Two discs turn a robot reducer's slow stage, side by side in a room 23 mm wide between flat bearing rings. They orbit by 1.5 mm, half a turn apart. Sizes are from the reducer's axis, which the disc's own centre circles.

Around them stand forty fixed pins, nominally 8 mm and picked by grade to suit the lobes, on a circle of radius 77. Each turn of the cranks, seen from the posts, must move a disc one fortieth of a turn past the pins. The three cranks lie at radius 42, 120° apart, with 28 mm eccentrics and 5 mm rollers that run straight on the disc.

Midway between cranks, three fixed posts pass through: radii 27 to 63, at least 27 from the crank axes, corners of 7. A 28 mm shaft passes through the middle. Each disc carries 392 N m, 1,960 in a crash, in grease. Play at the lobes must stay within microns. The shop grinds only rounds and flats. We need 12,000 a year.

Forty pins call for 39 lobes. The second disc must stand half a lobe from the first, so the lobes are set a quarter pitch off the crank bores. Turned over, the same disc then serves in both places.

Rollers and pins run straight on it, hence through-hardened 100Cr6. Lobes and races are milled in one clamping of a forged blank, which starts them true to each other. The disc is quenched in a press, and only faces and races are ground, the races with the disc centred and clocked by its lobes. The lobes keep whatever distortion is left, which costs some backlash. The grade of the pins holds the play to 0.004 over the highest lobes; lower ones add their distortion to that. Even a press leaves hundredths, so play at the lower lobes misses the need for microns. To meet it, the lobes must be milled with stock to spare and, once the races are ground, form-ground true to them by an outside shop.

The profile is relieved so that flanks carry while tips and valleys run clear. Races are 28 + 2 x 5 = 38. Windows are 2.5 larger than the posts all round: 1.5 for the orbit, the rest clearance. That leaves 5.5 mm beside the races and 6 mm under the valleys. At 11.4 wide, two discs leave 0.2 of the room free.

The part in CadQuery (millimetres):

```python
"""Cycloid disc, about its own centre, with one face at z = 0 and a crank bore on +x."""

import cadquery as cq
from math import atan2, cos, degrees, hypot, pi, radians, sin

EDGE = 0.5
CRANKS, CRANK_R = 3, 42
PINS, PIN_D, PIN_R, ECCENTRICITY = 40, 8, 77, 1.5
LOBES = PINS - 1
LOBE_PITCH = 360 / LOBES
RELIEF_SHIFT, RELIEF_OFFSET = 0.04, 0.025           # off the generating circle and pin: tips and roots run 0.015 clear, 0.019 with the pins' play of 0.004
LOBE_EDGE = 0.3
DISC_W = 11.4
ECCENTRIC_D = 28
ROLLER_D = 5
DISC_BORE = ECCENTRIC_D + 2 * ROLLER_D
CENTRE_BORE = 35
POST_INNER = 27
POST_OUTER = 63
POST_FLANK = 27
POST_CORNER = 7
WINDOW_ROOM = ECCENTRICITY + 1
VALLEY = -LOBE_PITCH / 4                            # from a crank bore: one disc, turned over, serves as the other


def polar(r, angle):
    return r * cos(radians(angle)), r * sin(radians(angle))


def through_hole(d, length, edge=EDGE):
    """The room of a hole from z = 0 up, chamfered at both mouths."""
    r = d / 2
    return (
        cq.Workplane("XZ")
        .polyline([(0, 0), (r + edge, 0), (r, edge), (r, length - edge), (r + edge, length), (0, length)])
        .close()
        .revolve(360, (0, 0, 0), (0, 1, 0))
    )


def lobe_point(turn):
    """The disc's relieved flank, inside the shortened epicycloid by the generating pin's radius; turn counts lobes from a valley."""
    t, circle, pin = 2 * pi * turn / LOBES, PIN_R - RELIEF_SHIFT, PIN_D / 2 - RELIEF_OFFSET
    x, y = circle * cos(t) - ECCENTRICITY * cos(PINS * t), circle * sin(t) - ECCENTRICITY * sin(PINS * t)
    normal = atan2(circle * sin(t) - ECCENTRICITY * PINS * sin(PINS * t), circle * cos(t) - ECCENTRICITY * PINS * cos(PINS * t))
    x, y = x - pin * cos(normal), y - pin * sin(normal)
    return polar(hypot(x, y), degrees(atan2(y, x)) + VALLEY)


def lobe_turns(count):
    """Steps over one lobe, closer together in the valleys."""
    return [k / count - 0.8 * sin(2 * pi * k / count) / (2 * pi) for k in range(count + 1)]


def post_outlines(grow=0.0):
    """The three posts at their feet; grown, they are the windows of a disc."""
    return (
        cq.Sketch()
        .circle(POST_OUTER + grow)
        .circle(POST_INNER - grow, mode="s")
        .parray(CRANK_R, 0, 360, CRANKS)
        .circle(POST_FLANK - grow, mode="s")
        .reset()
        .vertices()
        .fillet(POST_CORNER + grow)
        .reset()
    )


# lobes, milled, press-quenched and barrel-finished instead of form-ground
outline = cq.Workplane("XY")
for lobe in range(LOBES):
    outline = outline.spline([lobe_point(lobe + turn) for turn in lobe_turns(24)])
disc = outline.wire().extrude(DISC_W).faces("|Z").edges().chamfer(LOBE_EDGE)

centre_bore = cq.Workplane("XY").circle(CENTRE_BORE / 2).extrude(DISC_W)
windows = cq.Workplane("XY").placeSketch(post_outlines(WINDOW_ROOM)).extrude(DISC_W)
crank_bore = through_hole(DISC_BORE, DISC_W).val()
crank_bores = (
    cq.Workplane("XY")
    .polarArray(CRANK_R, 0, 360, CRANKS)
    .eachpoint(lambda loc: crank_bore.moved(loc))
)

result = disc.cut(centre_bore).cut(windows).cut(crank_bores)
```
